This gear sits on the motor that turns a robot's column and drives a large spur gear beside it. Lengths run from the shaft's shoulder toward its free end.

- Shaft: 22 mm, 39 mm long, with an 8 mm wide key that stands 3 mm proud. Its end is tapped M8.
- Large gear: module 2, 90 teeth, 20 degree pressure angle, teeth from 23 to 41 mm. Axes 126 mm apart.
- Room: a bore of 82 mm, with its floor at 43 mm. A recess in the floor, 32 mm wide and reaching to 55 mm, leaves space at the shaft's end.
- Torque 6.4 N m steady, 18.4 N m at peak, both ways, at up to 3,250 rpm, in grease.
- The pair must keep a little play and wear slowly.
- 400 a year.

An axis distance of 126 mm at module 2 asks for 126 teeth in the pair, so the pinion has 36. Its pitch circle is 72 mm and its tip 76 mm, inside the 82 mm bore.

Peak tooth force is 18.4 / 0.036 = 511 N, which is little for these teeth. Wear decides the steel: 16MnCr5, hobbed, case hardened, then ground in the bore so that the teeth run true on the shaft.

The teeth are 20 mm wide against the gear's 18, so the gear is covered across its full width. Each tooth is thinned by 0.08 mm for play.

A 40 mm hub reaches back to the shoulder. The whole piece is 41 mm long, 2 mm more than the shaft, so a washer under an M8 screw clamps the pinion and not the shaft's end. The keyway is broached right through and leaves 5.7 mm of hub above it.

The part in CadQuery (millimetres):

```python
"""J1 pinion. z runs the other way from the brief's lengths: 0 is the toothed face at the shaft's free end, and the hub meets the shoulder at 41."""

import math
import cadquery as cq

SHAFT_D = 22
KEY = (8, 3)  # width, height above the shaft
J1_MODULE = 2
J1_PINION_TEETH = 36
J1_BACKLASH = 0.08
TIP_D, TOOTHED = 76, 20
HUB_D, LENGTH = 40, 41
EDGE = 0.5


def polar(r, angle):
    return r * math.cos(math.radians(angle)), r * math.sin(math.radians(angle))


def flank(module, teeth, backlash, radius):
    """Half the angle of an involute tooth of 20 degrees at this radius."""
    def involute(r):
        angle = math.acos(min(1, module * teeth / 2 * math.cos(math.radians(20)) / r))
        return math.tan(angle) - angle
    return math.degrees((math.pi * module / 2 - backlash) / (module * teeth) + involute(module * teeth / 2) - involute(radius))


def tooth_gaps(module, teeth, backlash, length):
    """The gaps of a spur gear, with a tooth on x."""
    root, tip, half = module * (teeth / 2 - 1.25), module * (teeth / 2 + 1.2), 180 / teeth
    radii = [root + (tip - root) * k / 5 for k in range(6)]
    left, right = ([polar(r, half + side * (half - flank(module, teeth, backlash, r))) for r in radii] for side in (1, -1))
    gap = (
        cq.Workplane("XY")
        .moveTo(*left[0])
        .spline(left[1:], includeCurrent=True)
        .lineTo(*right[-1])
        .spline(right[-2::-1], includeCurrent=True)
        .close()
        .extrude(length)
        .val()
    )
    return cq.Workplane("XY").polarArray(0, 0, 360, teeth).eachpoint(lambda loc: gap.moved(loc))


bore, hub, tip = SHAFT_D / 2, HUB_D / 2, TIP_D / 2

# The turned blank, with its square corners chamfered
blank = (
    cq.Workplane("XZ")
    .polyline([
        (bore + EDGE, 0),
        (tip - EDGE, 0),
        (tip, EDGE),
        (tip, TOOTHED - EDGE),
        (tip - EDGE, TOOTHED),
        (hub + 1.5, TOOTHED),
        (hub, TOOTHED + 1.5),
        (hub, LENGTH - EDGE),
        (hub - EDGE, LENGTH),
        (bore + EDGE, LENGTH),
        (bore, LENGTH - EDGE),
        (bore, EDGE),
    ])
    .close()
    .revolve(360, (0, 0), (0, 1))
)

width, height = KEY
keyway = cq.Workplane("XY").box(bore + height + 0.3, width, LENGTH, centered=(False, True, False))

result = blank.cut(keyway).cut(tooth_gaps(J1_MODULE, J1_PINION_TEETH, J1_BACKLASH, TOOTHED))
```
